Under a helium valve plate, one part must hold two valves and a bush in their bores and carry the pivot of the valves' rockers. 1,200 a year, in dry helium.

Origin: the drive rod's axis at the plate's underside; x along the motor shaft, y across, in mm. Valves at (13.5, 15) and (33.5, 15) have 18.8 collars flush with the plate and 9 noses that stick out. The 16 bush at (0, 0) is flush, with a 10 rod through it. Keep an 8 gas opening free at (13.5, 26). The plate has M4 threads at (23.5, -3), (23.5, 26) and (-14, 0).

The 5 pivot pin runs along x at y = -17, 11 below the plate. Its rockers are 6 thick, in line with the valves; their tails rest against this part at y = -24.

Gas pushes down with 147 N on the valve at x = 13.5, 295 N on the one at x = 33.5 and 159 N on the bush. The pin pushes up with 90 N. All must fit a 76 bore centred on (8, 0).

Three pieces are held by one 4 mm plate, milled from 6061-T6 with the pivot's post in one piece, so the pin's position depends on a single part. Holes of 9.5 mm pass the valve noses and keep 4.6 mm of overlap under the collars, less beside the gas opening and at the outline's slanted edge, where the collar at x = 33.5 reaches past the outline and 2.0 mm is left. An 11 mm hole passes the rod and still covers the bush's edge. The 8 mm gas opening is repeated.

Gas load adds up to about 600 N, carried by three M4 screws. Two sit between the valves and one beyond the rod, so at full load the resultant lies among them.

The post is 13.6 mm long and fills the space between the rockers with 0.2 mm to spare on each side. It is 10 mm wide and 16 mm deep, with a reamed 5 mm hole. The pin presses it towards the valve plate. The outline reaches y = -24 for the rockers' tails, and its corners stay inside the bore.

CAD program (CadQuery, mm):

```python
"""Rocker bracket."""

import cadquery as cq

PLATE_Z = 197
EXHAUST_X, INLET_X, VALVE_Y = 13.5, 33.5, 15
VALVE_XS = (EXHAUST_X, INLET_X)
VALVES = [(x, VALVE_Y) for x in VALVE_XS]
EXHAUST_NOTCH = (EXHAUST_X, VALVE_Y + 11)
POST_X = sum(VALVE_XS) / 2
ROCKER_SCREWS = [(POST_X, -3), (POST_X, 26), (-14, 0)]
VALVE_STEM_START = -9
LASH = 1
PIVOT_Y = -17
ROCKER_PAD = 1
PIVOT_Z = PLATE_Z + VALVE_STEM_START - LASH - ROCKER_PAD
RETAINER_T, RETAINER_OUTLINE, POST = 4, [(7, -24), (35, -24), (41, -15), (41, 17), (25, 33), (7, 33), (-19, 6), (-19, -6)], (13.6, 10, 16)  # holds in valves and upper bush
RETAINER_HOLES = [(4.5, ROCKER_SCREWS), (9.5, VALVES), (8, [EXHAUST_NOTCH]), (11, [(0, 0)])]  # diameter, places

bracket = cq.Workplane("XY").polyline(RETAINER_OUTLINE).close().extrude(-RETAINER_T)
post = cq.Workplane("XY", origin=(POST_X, PIVOT_Y, -POST[2])).box(*POST, centered=(True, True, False))
bracket = bracket.union(post)

for d, places in RETAINER_HOLES:
    holes = cq.Workplane("XY").pushPoints(places).circle(d / 2).extrude(-RETAINER_T)
    bracket = bracket.cut(holes)

pivot = (
    cq.Workplane("YZ", origin=(POST_X, PIVOT_Y, PIVOT_Z - PLATE_Z))
    .circle(5 / 2)
    .extrude(POST[0] / 2, both=True)
)
result = bracket.cut(pivot)
```
